The outer pole of a 690 V rail-mounted fuse holder is enclosed by two insulating shells. This is the deeper, outside one. F is mm in front of the rail's face, H is mm above its middle.

- Outer face to seam: 12.95 mm. The cover's tongues, 0.9 mm thick, enter 5.5 mm.
- Profile shared with the cover: 81 mm high, shoulders F44, nose 44 mm high to F64.
- Rail: 35 mm wide, lips 1 mm thick; hang from the upper lip.
- Fuse carrier: 3.4 mm bores at F57.3, H−19.2. Stop it at 50°, when its stop wall lies 13.6 mm from the pivot, rising forwards at 25°.
- Two clamp cages, 7.2 x 8 mm, centred on the seam at H±31.6, slide 5.4 mm and must not turn under 1.2 N m.
- Contacts: 1 mm strip, rear face F24.8.
- Two rivets at F15.5, H±21.1: shank 2.5 mm, head 4.2 mm, hidden from outside.
- 100,000 a year.

The shell must insulate, resist flame and hold many parts in place, so it is injection moulded in glass-filled PBT. Nearly everything is drawn from the seam side, with 0.5° draft and 1.5 mm outer walls.

The rivets are moulded in. Their heads lie under 2.2 mm of plastic, so the outer face has no rivet holes, and the shanks stand out ready for the cover.

The carrier turns on a 3.2 mm boss. A hollow 4 mm peg stops it; the hollow avoids a thick lump behind the wall. The rail hook reaches 2.65 mm behind the lip.

Each cage pocket is 8.25 mm long, and its ends are closer to the cage than its sides. The ends therefore take the torque, about 1,200 / 7.2 = 167 N, along the seam and do not push the cover off. Seats for the tongues have 0.15 mm play on each face. Two 1.5 mm dowels locate the cover and are hot-staked.

The part in build123d (millimetres):

```python
"""End shell. Its side is closed, so the rivets' heads are moulded in.

Sketches are in (-F, H): the front is negative. Z runs from the seam, at 0, to the outer face.
"""

from functools import cache
from math import asin, cos, degrees, radians, sin
from build123d import *

PITCH, HEIGHT, NOSE = 17.5, 81, 44
SHOULDER, FRONT, BACK = -44, -64, 5.5  # modular device of DIN 43880
WALL, RIB, DRAFT, PLAY, EDGE = 1.5, 1.2, 0.5, 0.25, 0.2
SIDE, TOP, NOSE_TOP = PITCH / 2, HEIGHT / 2, NOSE / 2
INSIDE = SIDE - WALL
GROOVE, MARKER, MARKER_X, GROOVE_DEEP = (23.5, 26.4), 27.5, 4.4, 1  # marker seat on each shoulder
SPARE_X, SPARE_Y = (1.7, 7.1), (-16.2, -10)  # mouth of the unused second terminal
RIVET_AT, DOWEL_AT, DIMPLE_AT, CLIP_AT = (-15.5, 21.1), (-41.6, 38.5), (-40.3, 23.2), (-21.8, 20.7)
RIVET_D, RIVET_BORE, RIVET_ROLL_D, RIVET_SINK, STAKE_D = 2.5, 1.8, 3.8, 2.4, 2.1
RIVET_GRIP, RIVET_HEAD_D, RIVET_HEAD_H, RIVET_HOLLOW, BOSS_R, DOWEL_D, STAKE_H = 12, 4.2, 0.9, 1, 3.5, 1.5, 0.7
CLIP_W = 5
CLIP_T = 1.4
CLIP_BAR = 7.4
CLIP_SINK = 1.2  # recess round each coupling slot
RAIL = 35.3 / 2
RAIL_LIP = 1.2
HOOK_TIP, HOOK_TOP, NOTCH_Y, NOTCH_Z = (3.3, 15), 26, 3.1, (20.3, 23.4)
GUIDE, GUIDE_X, GUIDE_Y, NECK_X, NECK_Y = (-38.5, -28), 6.7, 3.2, 5.6, 1.5
NIB_W, NIB_H, NIB_L, NIB_Z = 1.3, 2.2, 3, -RAIL - 0.2
RECESS_Y, FINGER, CATCH = -5.7, (-2.4, -24.4), GUIDE[1] - WALL
SCREW_X, SCREW_Z, ACCESS_D = -4.2, 31.6, 6.3  # the shells meet on the screws' axis
MOUTH_Y = (-25, -18.2)  # takes 10 mm2 with a ferrule, or a comb pin 4 x 1.5
TAIL_Y, TAIL_W, TAIL_END, STRIP = MOUTH_Y[0] + 0.2, 4.8, 36.9, 1  # the tail stands proud of the mouth's wall
CAGE_L = 8
CAGE_WINDOW = 5.2
CAGE_OPEN = 5.5
CAGE_TRAVEL = 5.4
APRON = 4.5
CAGE_W = CAGE_WINDOW + 2 * STRIP
BAY_X, BAY_Y = CAGE_W / 2 + 0.15, (-41.2, TAIL_Y + CAGE_OPEN + STRIP)
BAY_Z, CHAMBER_END = (SCREW_Z - (CAGE_L + PLAY) / 2, SCREW_Z + (CAGE_L + PLAY) / 2), 26.1
LAP, LAP_T, LAP_PLAY, LAP_Y, LAP_END = 5.5, 0.9, 0.15, -23.6, -11
END_LAPS, END_LAP_Z = [(-40, MOUTH_Y[0] - 0.05), (-17, -7.2)], 38.05
NOSE_LAP = [(-49, -20.45), (-42, -20.45), (-42, -26.1), (-41.1, -26.1), (-41.1, -21), (-41.5, -19.55), (-49, -19.55)]
CAP_D = 10.3
FOOT = (-34.4, -24.3)
TILT = 15
UPPER_JAW = 9.1
LOWER_JAW = -19.9
JAW_W = 5
JAW_R = 0.8
TOE = 3.5
BAR_X = CAP_D / 2 - JAW_R
WIRE_D = 1
WIRE_X = CAP_D / 2 + STRIP + WIRE_D / 2
UPPER_WIRE, UPPER_LEG, LOWER_WIRE, LOWER_LEG = UPPER_JAW, 19, -21.2, 11.5
PLATE = FRONT + 1.4
PIVOT, TIE_AT, LUG_R = (-57.3, -19.2), (-61, 2.8), 2.5
SCOOP_R, SCOOP_Y, SCOOP_DEEP, SCOOP_SLOPE = 13.5, -52, 1.3, 7
PIVOT_D = 3.2
PIVOT_X = 5
SWING = 50
HEEL = (-7.2, -5.8)
ROOF_R = 38
ROOF_END = 13
GUARD_X = 5.6
GUARD_Y = (-48.6, -47.6)
PEG_D = 4
PEG_R = 14.5
PEG_X = 4
HEEL_R = (FOOT[0] - PIVOT[0]) * cos(radians(TILT)) + (FOOT[1] - PIVOT[1]) * sin(radians(TILT)) + HEEL[0]
PEG_ANGLE = degrees(asin((HEEL_R - PEG_D / 2) / PEG_R)) - TILT - SWING
LOW = (Align.CENTER, Align.CENTER, Align.MIN)


def rect(us, vs, mode=Mode.ADD):
    """A rectangle between two pairs of coordinates."""
    (u0, u1), (v0, v1) = sorted(us), sorted(vs)
    Polygon((u0, v0), (u1, v0), (u1, v1), (u0, v1), align=None, mode=mode)


def rects(us, vs, mode=Mode.ADD):
    """The same at both ends of the pole."""
    for end in (1, -1):
        rect(us, [end * v for v in vs], mode)


def both_ends(at):
    return Locations(at, (at[0], -at[1]))


def step(start, length, angle):
    """The point at a distance from start, leaning from the second axis toward the first."""
    return start[0] + length * sin(radians(angle)), start[1] + length * cos(radians(angle))


def level(x):
    """How far x lies from the shells' parting."""
    return abs(x - SCREW_X)


def drafted(amount, mode=Mode.ADD):
    """Extrudes the last sketch along Z with the mould's draft."""
    solids = []
    for prism in extrude(amount=amount, mode=Mode.PRIVATE).solids():
        root, *walls, _ = prism.faces().sort_by(Axis.Z, reverse=amount < 0)
        solids.append(prism.draft(walls, Plane(root.center(), z_dir=(0, 0, amount)), DRAFT))
    add(solids, mode=mode)


def round_corners(sketch):
    """Rounds every corner between two long straight walls."""
    walls = [edge for edge in sketch.edges().filter_by(GeomType.LINE) if edge.length > 2]
    fillet([v for v in sketch.vertices() if sum(v in edge.vertices() for edge in walls) == 2], 0.5)


def tie_lug(grow=0):
    with BuildSketch() as lug:
        with Locations(TIE_AT):
            Circle(LUG_R + grow)
        upper, lower = step(TIE_AT, LUG_R + grow, 30), step(TIE_AT, LUG_R + grow, 150)
        Polygon(lower, upper, step(upper, 4.5, -60), step(lower, 4.5, -120), align=None)
    return lug.sketch


def laps(grow=0):
    """The cover's tongues; grown, their seats."""
    with BuildSketch() as tongues:
        rect((LAP_Y, LAP_Y + LAP_T), (-CHAMBER_END, CHAMBER_END))
        rects((LAP_Y, LAP_END), (CHAMBER_END - LAP_T, CHAMBER_END))
        for ys in END_LAPS:
            rects(ys, (END_LAP_Z, END_LAP_Z + LAP_T))
        Polygon(*NOSE_LAP, align=None)
        if grow:
            offset(amount=grow, kind=Kind.INTERSECTION)
    return tongues.sketch


def scoop(side):
    """The finger scoop, as it lies in a shell."""
    with BuildPart() as hollow:
        with Locations(Plane((SCOOP_Y, NOSE_TOP - SCOOP_DEEP + SCOOP_R, side * level(0)), x_dir=(0, 0, 1), z_dir=step((0, 0), 1, -90 - SCOOP_SLOPE))):
            Sphere(SCOOP_R, arc_size2=0, align=(Align.CENTER, Align.CENTER, Align.MAX))
            Cylinder(SCOOP_R, 15, align=LOW)
        split(bisect_by=Plane.XZ.offset(-NOSE_TOP - 0.5))
    return hollow.part


@cache
def shell_block(side, coupled):
    """The outside of a shell: side 1 is the base, -1 the cover."""
    depth = level(side * SIDE)
    with BuildPart() as block:
        with BuildSketch() as outline:
            Polygon((0, -TOP), (0, GUIDE[0]), (GUIDE_Y, GUIDE[0]), (GUIDE_Y, GUIDE[1]), (0, GUIDE[1]),
                    (0, RAIL), (RAIL_LIP, RAIL), HOOK_TIP, (BACK, HOOK_TIP[1]), (BACK, HOOK_TOP), (0, TOP),
                    (SHOULDER, TOP), (SHOULDER, NOSE_TOP), (FRONT, NOSE_TOP),
                    (FRONT, -NOSE_TOP), (SHOULDER, -NOSE_TOP), (SHOULDER, -TOP), align=None)
            fillet([v for v in outline.vertices() if abs(v.Y) == TOP], 0.6)
        drafted(depth)
        chamfer(block.faces().sort_by(Axis.Z)[-1].edges(), EDGE)
        with BuildSketch(Plane.XY.offset(level(side * GUIDE_X))) as recess:  # room for the latch's sides
            Polygon((RECESS_Y, -RAIL), (RECESS_Y, GUIDE[0]), (RECESS_Y - 1.2, -TOP - 0.5), (BACK, -TOP - 0.5),
                    (BACK, FINGER[1]), FINGER, (FINGER[0], -RAIL), align=None)
            fillet([v for v in recess.vertices() if v.Y > GUIDE[1]], 1.3)
        extrude(amount=depth, mode=Mode.SUBTRACT)
        with BuildSketch(Plane.XY.offset(level(side * NECK_X))):  # neck of the T guide
            rect((-0.2, NECK_Y), (-TOP, GUIDE[1] + 0.5))
        extrude(amount=depth, mode=Mode.SUBTRACT)
        if side < 0:
            with BuildSketch(Plane.XY.offset(depth)), both_ends(RIVET_AT):
                Circle(RIVET_ROLL_D / 2 + 0.5)
            extrude(amount=-RIVET_SINK, mode=Mode.SUBTRACT)
            with BuildSketch(Plane.XY.offset(depth)), both_ends(DOWEL_AT):
                Circle(STAKE_D / 2 + 0.05)
            extrude(amount=-STAKE_H, mode=Mode.SUBTRACT)
            with BuildSketch(Plane.XY.offset(depth)), both_ends(DIMPLE_AT):
                Circle(0.6)
            extrude(amount=-0.25, mode=Mode.SUBTRACT)
            with BuildSketch(Plane.XY.offset(BAY_X)):  # the thin edge beside each mouth is set back
                with Locations((sum(MOUTH_Y) / 2, -TOP)):
                    Trapezoid(11, 1.4, 45)
                mirror(about=Plane.XZ)
            extrude(amount=WALL, mode=Mode.SUBTRACT)
        elif coupled:  # room for the rivets' heads
            with BuildSketch(Plane.XY.offset(depth)), both_ends(RIVET_AT):
                Circle(RIVET_HEAD_D / 2 + 0.2)
            drafted(RIVET_SINK + RIVET_GRIP - PITCH, Mode.SUBTRACT)
        if coupled:
            with BuildSketch(Plane.XY.offset(depth)), both_ends(CLIP_AT):
                Rectangle(3, CLIP_BAR + 0.6)
            extrude(amount=-CLIP_SINK, mode=Mode.SUBTRACT)
    return block.part


def mouths(side):
    """Wire mouths, which narrow to the cage's window."""
    throat, neck = TAIL_Y + CAGE_TRAVEL, BAY_Z[1] + 0.4
    with BuildPart() as funnels:
        with BuildSketch():
            Polygon((MOUTH_Y[0], SCREW_Z), (throat, SCREW_Z), (throat, neck), (MOUTH_Y[1], TOP - 1),
                    (MOUTH_Y[1], TOP + 1), (MOUTH_Y[0], TOP + 1), align=None)
        drafted(CAGE_WINDOW / 2 if side > 0 else BAY_X)
        if side < 0:
            split(bisect_by=Plane((0, BAY_Z[1], CAGE_WINDOW / 2 - 0.1), z_dir=(0, *step((0, 0), 1, 158))))
        mirror(about=Plane.XZ)
    return funnels.part


def shell(side, coupled=True):
    """A shell with its open side down."""
    depth, floor = level(side * SIDE), level(side * INSIDE)
    on_floor = Plane.XY.offset(floor)
    bed, end, throat = TAIL_Y + 0.1, TOP - WALL, TAIL_Y + CAGE_TRAVEL
    slot, niche = (TAIL_Y - STRIP - 0.1, bed), BAY_Y[1] + APRON + 0.3
    toes = (UPPER_JAW - JAW_W / 2 - TOE, LOWER_JAW + JAW_W / 2 + TOE)
    with BuildPart() as part:
        add(shell_block(side, coupled))
        add(scoop(side), mode=Mode.SUBTRACT)
        with BuildSketch(mode=Mode.PRIVATE) as nose:  # its roof covers the fuse until it is dead, and leads it into the jaws
            with Locations(PIVOT):
                Circle(ROOF_R)
            rect((FRONT - 1, FOOT[0]), (WALL - NOSE_TOP, TOP), Mode.INTERSECT)
        with BuildSketch(mode=Mode.PRIVATE) as loft_room:
            rect((BAY_Y[0], bed), (ROOF_END + RIB, CHAMBER_END))
            rect((SHOULDER - 3, bed), (ROOF_END + RIB, NOSE_TOP - WALL))
            with Locations(PIVOT):
                Circle(ROOF_R + RIB, mode=Mode.SUBTRACT)
        with BuildSketch(mode=Mode.PRIVATE) as rear:  # rear chamber, walled off from all live metal
            Polygon((BAY_Y[1] + RIB, -end), (RECESS_Y - WALL, -end), (RECESS_Y - WALL, WALL - RAIL), (-WALL, WALL - RAIL),
                    (-WALL, RAIL + WALL), (NOTCH_Y - WALL, RAIL + WALL), (NOTCH_Y - WALL, BAY_Z[0] + 1.9),
                    (-1 - GROOVE_DEEP, end), (BAY_Y[1] + RIB, end), align=None)
            rect((LAP_Y + LAP_T, -10), (-CHAMBER_END, CHAMBER_END))
            rects((bed, BACK), (CHAMBER_END, BAY_Z[0]), Mode.SUBTRACT)  # floors of the unused terminal chambers
            rects((bed, niche + 1), (BAY_Z[1] - STRIP - 1.3, BAY_Z[1] + 1), Mode.SUBTRACT)
            with both_ends(RIVET_AT):
                Circle(BOSS_R, mode=Mode.SUBTRACT)
            if side < 0:
                add(laps(LAP_PLAY), mode=Mode.SUBTRACT)
                rects((bed, RIVET_AT[0] + 2.5), (RIVET_AT[1], CHAMBER_END), Mode.SUBTRACT)
            round_corners(rear)
        with BuildSketch():
            add([nose.sketch, loft_room.sketch])
            rect((BAY_Y[0], bed), (-CHAMBER_END, ROOF_END))  # fuse chamber
            rect((FRONT - 1, PIVOT[0] + 3), (-NOSE_TOP - 1, 0))
            for toe, way in zip(toes, (-1, 1)):
                rect((slot[0] - 1, bed), (toe - way * 1.8, toe + way * RIB), Mode.SUBTRACT)  # holds the contact's toe
            rects((END_LAPS[0][0], slot[0] - STRIP - RIB), (BAY_Z[1] + 1.1, end))
            if side > 0:  # leaves two ledges that guide the cage
                rects(BAY_Y, (BAY_Z[0] + RIB, BAY_Z[1] - RIB))
                rects((bed + 1, throat), (BAY_Z[1] + RIB, end))
                rects(END_LAPS[0], (END_LAP_Z - LAP_PLAY, end))
            else:
                add(laps(LAP_PLAY), mode=Mode.SUBTRACT)
            add(rear.sketch)
        drafted(floor, Mode.SUBTRACT)
        with BuildSketch():  # cage pocket, and the seats of the pressure plate's ears
            rects(BAY_Y, BAY_Z)
            rects((slot[0] - STRIP, TAIL_Y - STRIP + 0.1), (SCREW_Z, TAIL_END + 0.15))
        drafted(BAY_X, Mode.SUBTRACT)
        with BuildSketch():  # room for the tail's end and the cage's apron
            rects(slot, (SCREW_Z, TAIL_END + 0.15))
            rects((throat, niche), (BAY_Z[1] - STRIP - 0.3, BAY_Z[1]))
        drafted(CAGE_WINDOW / 2, Mode.SUBTRACT)
        with BuildSketch():  # slots for the contacts
            for start, way in zip(toes if side > 0 else (UPPER_JAW, LOWER_JAW), (1, -1)):
                rect(slot, (start - way * 0.15, way * (BAY_Z[0] + 0.05)))
        drafted((level(BAR_X) if side > 0 else TAIL_W / 2) + 0.1, Mode.SUBTRACT)
        add(mouths(side), mode=Mode.SUBTRACT)
        with BuildSketch(on_floor):  # the legs of each backup spring lie in grooves
            for z in (UPPER_WIRE, LOWER_WIRE):
                rect((bed - 7, bed + 0.5), (z - 1.7, z + 1.7))
        extrude(amount=WIRE_X - 0.15 - INSIDE)
        with BuildSketch():
            for z, leg in ((UPPER_WIRE, UPPER_LEG), (LOWER_WIRE, LOWER_LEG)):
                rect((TAIL_Y - leg, bed + 0.4), (z - 0.7, z + 0.7))
        drafted(floor + PLAY, Mode.SUBTRACT)
        with BuildSketch():  # the groove for its back ends at the bends, which leaves a wall to the clip's recess
            for z in (UPPER_WIRE, LOWER_WIRE):
                rect((bed, bed + WIRE_D + 0.1), (z - 0.7, z + 0.7))
        drafted(level(side * WIRE_X), Mode.SUBTRACT)
        for z in (SCREW_Z, -SCREW_Z):  # access holes, narrower inside than the screw's head
            with Locations(Plane((SHOULDER, z, 0), z_dir=(1, 0, 0))):
                Cone(ACCESS_D / 2, ACCESS_D / 2 - 0.25, 3, align=LOW, mode=Mode.SUBTRACT)
        with BuildSketch():  # seat of the carrier's plate; below the tie lug it is eased for the swing
            rect((FRONT - 1, PIVOT[0]), (-NOSE_TOP - 1, PIVOT[1]))
            with Locations(PIVOT):
                Circle(PIVOT[0] - PLATE - PLAY, mode=Mode.SUBTRACT)
            rect((FRONT - 1, PLATE + PLAY), (PIVOT[1], TIE_AT[1]))
            rect((FRONT - 1, PLATE), (TIE_AT[1], NOSE_TOP + 1))
            add(tie_lug(PLAY))
        extrude(amount=depth, mode=Mode.SUBTRACT)
        with BuildSketch():
            rects((SHOULDER - 1, SHOULDER + GROOVE_DEEP), GROOVE)
            if side > 0:
                rect((NOTCH_Y, BACK + 1), NOTCH_Z)  # notch behind the hook
        drafted(depth + 1, Mode.SUBTRACT)
        with BuildSketch():  # between the side walls the hook's back is cored, leaving two ribs
            rect((BACK - GROOVE_DEEP, BACK + 1), (0, NOTCH_Z[0] - RIB))
            Polygon((BACK - GROOVE_DEEP, HOOK_TOP), (BACK + 1, HOOK_TOP), (BACK + 1, end), (0.6 - GROOVE_DEEP, end), align=None)
            if side < 0:
                rect((NOTCH_Y, BACK + 1), NOTCH_Z)
        drafted(floor, Mode.SUBTRACT)
        with BuildSketch(on_floor):  # this rib keeps a finger from the upper jaws
            rect(GUARD_Y, (UPPER_JAW - 1, NOSE_TOP - 3))
        extrude(amount=GUARD_X - INSIDE)
        with BuildSketch(on_floor), Locations(PIVOT):
            Circle(PIVOT_D / 2)
        extrude(amount=PIVOT_X - INSIDE)
        chamfer(part.edges(Select.LAST).sort_by(Axis.Z)[0], 0.3)
        with BuildSketch(on_floor), Locations(step(PIVOT, PEG_R, PEG_ANGLE)):
            Circle(PEG_D / 2)
            Circle(PEG_D / 2 - RIB, mode=Mode.SUBTRACT)
        drafted(PEG_X - INSIDE)
        if coupled:
            with BuildSketch(on_floor):  # ledges for the clips' barbs
                rects((LAP_Y, RIVET_AT[0] - 2.6), (CLIP_AT[1] - 4.8, CHAMBER_END + 0.5))
            drafted(-level(-INSIDE))
            with BuildSketch(), both_ends(CLIP_AT):
                Rectangle(CLIP_T + 0.3, CLIP_W + (0.25 if side > 0 else 0.1))
            drafted(depth, Mode.SUBTRACT)
            with BuildSketch(), both_ends(RIVET_AT):
                Circle(RIVET_D / 2 + (0.15 if side > 0 else 0.08))
            drafted(depth, Mode.SUBTRACT)
    return part.part


def rivet_places():
    """Where the rivets lie in a base."""
    return [Pos(RIVET_AT[0], end * RIVET_AT[1], RIVET_SINK + RIVET_GRIP - level(-SIDE)) for end in (1, -1)]


def make_base_shell(coupled=True, staked=True):
    with BuildPart() as base:
        add(shell(1, coupled))
        with BuildSketch():
            add(laps(LAP_PLAY))
        drafted(LAP + PLAY, Mode.SUBTRACT)
        with BuildSketch():
            rect((0, BACK), (GUIDE[0] + WALL, CATCH))  # pocket for the latch's barb
            rect((RECESS_Y - 2, -WALL), (WALL - TOP, 2 - RAIL))
        drafted(level(-SCREW_X), Mode.SUBTRACT)
        with BuildSketch():
            rects((SHOULDER - 1, SHOULDER + GROOVE_DEEP), (NOSE_TOP, MARKER))
        drafted(level(MARKER_X), Mode.SUBTRACT)
        with BuildSketch(Plane.XY.offset(level(SPARE_X[0]))):
            rects(SPARE_Y, (TOP - 2 * WALL, TOP))
        extrude(amount=SPARE_X[1] - SPARE_X[0], mode=Mode.SUBTRACT)
        with BuildSketch():  # nib under the rail, so that the case can't be lifted off its hook
            Polygon((-WALL / 2, NIB_Z - NIB_L), (NIB_H, NIB_Z - NIB_L), (NIB_H, NIB_Z - 0.6), (RAIL_LIP, NIB_Z), (-WALL / 2, NIB_Z), align=None)
        extrude(amount=NIB_W)
        with BuildSketch(), both_ends(DOWEL_AT):
            Circle(DOWEL_D / 2)
        extrude(amount=STAKE_H - level(-SIDE))
        with BuildSketch(Plane.XY.offset(STAKE_H - level(-SIDE))), both_ends(DOWEL_AT):  # hot-staked flush with the cover
            Circle((STAKE_D if staked else DOWEL_D) / 2)
        extrude(amount=-STAKE_H * (1 if staked else (STAKE_D / DOWEL_D) ** 2))
    return base.part


def rivet_profile(tube=0):
    """Head and hollow-ended shank, which stands out by tube before it is rolled over."""
    r, end, floor = RIVET_D / 2, -RIVET_GRIP - tube, RIVET_HOLLOW - RIVET_GRIP
    return [(0, floor + 0.3), (RIVET_BORE / 2, floor), (RIVET_BORE / 2, end), (r, end), (r, 0), (RIVET_HEAD_D / 2, 0),
            (RIVET_HEAD_D / 2, RIVET_HEAD_H - 0.3), (RIVET_HEAD_D / 2 - 0.3, RIVET_HEAD_H), (0, RIVET_HEAD_H)]


def make_rivet():
    """Semi-tubular rivet, its end rolled over on the cover."""
    roll = (RIVET_ROLL_D - RIVET_BORE) / 4
    with BuildPart() as rivet:
        with BuildSketch(Plane.XZ):
            with Locations((RIVET_BORE / 2 + roll, -RIVET_GRIP)):
                Circle(roll)
            rect((0, RIVET_ROLL_D), (-RIVET_GRIP, 0), Mode.SUBTRACT)
            Polygon(*rivet_profile(), align=None)
        revolve()
    return rivet.part


staked = True

with BuildPart() as end_shell:
    add(make_base_shell(False, staked))
    with Locations(rivet_places()):
        add(make_rivet(), mode=Mode.SUBTRACT)

result = end_shell.part
```
